Holds one end of a toothed belt and is drawn into a slide to tension it. Datum: inner end x = 0, belt's land (between teeth) z = 0, centre y = 0; x points along the belt's pull (mm).

- Belt: 50 wide, teeth down, 5 pitch, 2.06 high, back at z = 1.74. It pulls with up to 2,600 N at z = 0.57.
- A loose plate, 2.66 thick and 50.4 wide, presses on its back under two M8 grub screws at x = 16, y = ±17, up to about 3.9 kN each.
- An M8 tension screw at z = 11.3 pulls towards -x.
- The slide offers grooves 80 wide from z = 9.81 to 13.81, and a pocket 60 wide below and above them. Beyond x = 19.5 the pocket is 74 wide, so that the grooves hold only the outer 2.7 of each wing there.
- Ceiling at z = 19.3. At x = 30, fingers over y = ±9 to ±29 come down to z = 14.4.
- Below, the guide lies at z = -10, or at z = -8.7 once the clamp has been drawn in by its last 7.5.
- 2,000 a year.

The screw can't be in line with the belt, so the pull makes a moment: 2,600 N × 10.7 mm = 28 N m. Wings along the full 32 mm length take it in the slide's grooves. They are milled to 3.95, which leaves 0.05 play, so the clamp cocks by only 0.09° and hardly bends the screw.

The belt lies in a window, 51 × 4.9. Whole side walls, 3.5 thick, hold the roof down against the grub screws. No cutter can reach teeth inside such a window. So the part is investment cast in stainless 420 round a soluble core, and only the wings, the screw seat and the holes are machined.

Six tooth gaps share the pull at about 430 N each. They end in a round gutter at each side, clear of the walls.

The roof is 8.3 thick for the M8 threads. A boss 17 long carries the tension screw, and its head sits in a cut through the roof behind the boss.

CAD program (FreeCAD, mm):

```python
"""Belt clamp."""

import math
import FreeCAD as App
import Part
from FreeCAD import Vector

AXIS_Z = 45  # pulley axes above the base
BELT_PITCH = 5
BELT_LAND = 0.57
TEETH = 33
PITCH_R = TEETH * BELT_PITCH / (2 * math.pi)
LAND_Z = AXIS_Z + PITCH_R - BELT_LAND  # land of the upper run
GAP_W = 25.4 / 8
GAP_DEPTH = 2.16
UNDER_Z = 77.5
WAY_Z, WAY_W = (3, 7), 80  # grooves for the clamps' wings, from the end faces inward
TENSION_Z = 4.5
CLAMP_TEETH, CLAMP_W, CLAMP_FLOOR, CLAMP_TOP = 6, 58, 8, 13.2
CLAMP_END = 1  # beyond the first and last tooth pitch
CLAMP_L = CLAMP_TEETH * BELT_PITCH + 2 * CLAMP_END
CLAMP_WINDOW_W, CLAMP_WINDOW_H = 51, 4.9
CLAMP_GAP_MOUTH = 3.4  # of the round gaps for the belt's teeth
GUTTER_W, GUTTER_Z = 2.4, (-2.4, 6.1)  # round-ended, along both sides of the window: the teeth end in them, clear of the walls
GUTTER_Y = (CLAMP_WINDOW_W - GUTTER_W) / 2
WING_W, WING_ROOT, WING_PLAY = WAY_W - 0.6, 27, 0.05
WING_Z = (UNDER_Z + WAY_Z[0] - LAND_Z + WING_PLAY / 2, UNDER_Z + WAY_Z[1] - LAND_Z - WING_PLAY / 2)
CAST_R = 0.6
CLAMP_SCREW_Z = round(UNDER_Z + TENSION_Z - LAND_Z, 1)
BOSS_R, BOSS_L, BOSS_HOLE, BOSS_SPOT = 7.5, 17, 9, 16
CLAMP_STOCK = 0.4  # on the casting, where it is milled
CLAMP_GRUB_Y = 17
SIDES = (-1, 1)


def corner(y, z):
    """A sharp corner of an outline on the YZ plane."""
    return [Vector(0, y, z)]


def arc(y, z, r, start, end):
    """A round corner: three points of an arc about (y, z), from angle to angle."""
    angles = [math.radians(a) for a in (start, (start + end) / 2, end)]
    return [Vector(0, y + r * math.cos(a), z + r * math.sin(a)) for a in angles]


def symmetric(half):
    """An outline from its half on the +y side."""
    return half + [[Vector(0, -p.y, p.z) for p in reversed(c)] for c in reversed(half)]


def prism(outline):
    """The outline's corners joined by straight lines, extruded over the clamp's length."""
    edges = []
    for before, here in zip(outline[-1:] + outline[:-1], outline):
        if before[-1].distanceToPoint(here[0]) > 1e-6:
            edges.append(Part.LineSegment(before[-1], here[0]).toShape())
        if len(here) == 3:
            edges.append(Part.Arc(*here).toShape())
    return Part.Face(Part.Wire(edges)).extrude(Vector(CLAMP_L, 0, 0))


def clamp_gaps():
    """The gaps for the belt's teeth. They run from gutter to gutter and leave the walls whole."""
    half, centre = GAP_W / 2, GAP_W / 2 - GAP_DEPTH
    points = [Vector(x, -GUTTER_Y, z) for x, z in
              ((-half, centre), (-CLAMP_GAP_MOUTH / 2, 0), (CLAMP_GAP_MOUTH / 2, 0), (half, centre))]
    edges = [Part.LineSegment(a, b).toShape() for a, b in zip(points, points[1:])]
    edges.append(Part.Arc(points[-1], Vector(0, -GUTTER_Y, -GAP_DEPTH), points[0]).toShape())
    gap = Part.Face(Part.Wire(edges)).extrude(Vector(0, 2 * GUTTER_Y, 0))
    return [gap.translated(Vector(CLAMP_END + (i + 0.5) * BELT_PITCH, 0, 0)) for i in range(CLAMP_TEETH)]


def clamp_window():
    """The room for belt and plate, with a gutter at each side."""
    r = GUTTER_W / 2
    return prism(symmetric([
        corner(GUTTER_Y - r, 0),
        arc(GUTTER_Y, GUTTER_Z[0] + r, r, 180, 360),
        arc(GUTTER_Y, GUTTER_Z[1] - r, r, 0, 180),
    ]))


def clamp_casting():
    """With stock on both faces of the wings and under the screw's head."""
    low, high = WING_Z[0] - CLAMP_STOCK, WING_Z[1] + CLAMP_STOCK
    r = 1.5
    rise = CLAMP_TOP + r - CLAMP_SCREW_Z  # from the boss's axis to the centres of the fillets beside it
    boss_y = math.sqrt((BOSS_R + r) ** 2 - rise ** 2)
    angle = math.degrees(math.atan2(rise, boss_y))
    half = [
        arc(boss_y, CLAMP_TOP + r, r, 180 + angle, 270),
        corner(WING_ROOT - 2, CLAMP_TOP),
        corner(WING_ROOT, high),
        corner(WING_W / 2, high),
        corner(WING_W / 2, low),
        arc(CLAMP_W / 2 + CAST_R, low - CAST_R, CAST_R, 90, 180),
        arc(CLAMP_W / 2 - r, r - CLAMP_FLOOR, r, 0, -90),
    ]
    casting = prism(symmetric(half) + [arc(0, CLAMP_SCREW_Z, BOSS_R, 180 - angle, angle)])
    ends = [e for e in casting.Edges
            if e.CenterOfMass.x < 0.01 and abs(abs(e.CenterOfMass.y) - WING_W / 2) < 0.01]
    casting = casting.makeChamfer(1, ends)  # lead-in
    casting = casting.cut(clamp_window())
    # room for the tension screw's head
    casting = casting.cut(Part.makeBox(CLAMP_L, BOSS_SPOT + 1, 3 * BOSS_R,
                                       Vector(BOSS_L + CLAMP_STOCK, -(BOSS_SPOT + 1) / 2, CLAMP_WINDOW_H)))
    return casting.cut(clamp_gaps()).removeSplitter()


clamp = clamp_casting()

# both faces of the wings
for milled in (
    Part.makeBox(CLAMP_L, WING_W / 2, 1, Vector(0, WING_ROOT - 2, WING_Z[1])),
    Part.makeBox(CLAMP_L, WING_W / 2, 1, Vector(0, CLAMP_W / 2 + CAST_R, WING_Z[0] - 1)),
):
    clamp = clamp.cut([milled, milled.mirror(Vector(0, 0, 0), Vector(0, 1, 0))])

clamp = clamp.cut(Part.makeCylinder(BOSS_HOLE / 2, BOSS_L, Vector(0, 0, CLAMP_SCREW_Z), Vector(1, 0, 0)))
clamp = clamp.cut(Part.makeCylinder(BOSS_SPOT / 2, CLAMP_L, Vector(BOSS_L, 0, CLAMP_SCREW_Z), Vector(1, 0, 0)))
for side in SIDES:
    clamp = clamp.cut(Part.makeCylinder(4, CLAMP_TOP - CLAMP_WINDOW_H,
                                        Vector(CLAMP_L / 2, side * CLAMP_GRUB_Y, CLAMP_WINDOW_H)))

result = clamp.removeSplitter()
Part.show(result)
```
